A robot arm's connector box is screwed to the back of its base, and the joint between them must keep out dust and splashed water (IP54). Design what seals it. Positions are from the centre of the box's flange.

- Box flange: 168 × 164 mm, corners R6, 5 mm thick, facing a flat machined pad.
- Six M5 screws at x ±74, y −24, 14 and 52.
- Box mouth: 102 wide × 142 high, its corners cut off at about 45° by 9 mm.
- Inside the mouth, on the base, lie a plate (x ±48, y −57 to 67, corners R14) and two 9 mm earth lugs at (0, −64) and (32, −64). They must stay free.
- The box comes off for service and goes back on.
- 500 a year.

The screws stand only along the two sides, 148 mm apart, so the seal has to be soft enough to close at the top and bottom edges under light pressure. I use closed-cell EPDM sponge sheet, which stands water and weather. It is 1.5 mm thick and drawn as cut; round each screw an M5 washer, 10 mm across and 1 mm thick, stops the flange 1 mm from the pad, at a squeeze of 33%.

With solid sheet the screws don't reach even 20%. At 5 N m each pulls with about 5 kN, and 30 kN on 12 800 mm² of gasket is 2.3 MPa. Solid EPDM of 60 Shore A, held by friction on both faces, needs about 15 MPa for 20% even in the 11 mm bands, so it is too stiff to close surely at the top and bottom edges. A soft sponge needs about 0.1 MPa at 33%, which is 1.3 kN in all, and the washers bear the rest of the screws' pull. A trial has to show that the joint keeps out splashed water.

The box's designer is asked to add the six washers and to place the box 1 mm from the pad instead of 1.2 mm.

The outline follows the flange, 168 × 164 mm with R6 corners, so the edge shows whether it lies straight. The window is 102 × 142 mm like the box mouth. Its R16 corners follow the cut-off corners within about 1.5 mm. That leaves bands 33 mm wide at the screws and 11 mm at top and bottom, and clears the lower lugs by 2.5 mm.

Six 9.5 mm holes grip the washers, so that these stay in the gasket when the box comes off, and the M5 screws through them hold it in place while the box is offered up. A steel-rule die cuts outline, window and holes in one stroke, and such a die is cheap enough for 500 a year.

The model, in CadQuery:

```python
"""Box gasket."""

import cadquery as cq

WASHER = {5: (5.3, 10, 1)}  # ISO 7089: bore, diameter, thickness
WASHER_GRIP = 0.5  # the sponge's holes are so much smaller than the washers that stop the flange
BOX_Z = 133
BOX_HALF = (55, 75)
BOX_FLANGE = (84, 82, 5)
BOX_WALL = 4
GASKET_SHEET = 1.5  # closed-cell EPDM sponge, as cut
BOX_SCREW_Y, BOX_SCREW_Z = 74, (109, 147, 185)

BOX_SCREWS = [(side * BOX_SCREW_Y, z) for z in BOX_SCREW_Z for side in (-1, 1)]
BOX_BOLTS = [(y, z - BOX_Z) for y, z in BOX_SCREWS]

window = (
    cq.Workplane("XY")
    .rect(2 * (BOX_HALF[0] - BOX_WALL), 2 * (BOX_HALF[1] - BOX_WALL))
    .extrude(GASKET_SHEET)
    .edges("|Z")
    .fillet(16)
)

plate = (
    cq.Workplane("XY")
    .rect(2 * BOX_FLANGE[0], 2 * BOX_FLANGE[1])
    .extrude(GASKET_SHEET)
    .edges("|Z")
    .fillet(6)
    .cut(window)
)

bolt_holes = (
    cq.Workplane("XY")
    .pushPoints(BOX_BOLTS)
    .circle((WASHER[5][1] - WASHER_GRIP) / 2)
    .extrude(GASKET_SHEET)
)

result = plate.cut(bolt_holes)
```
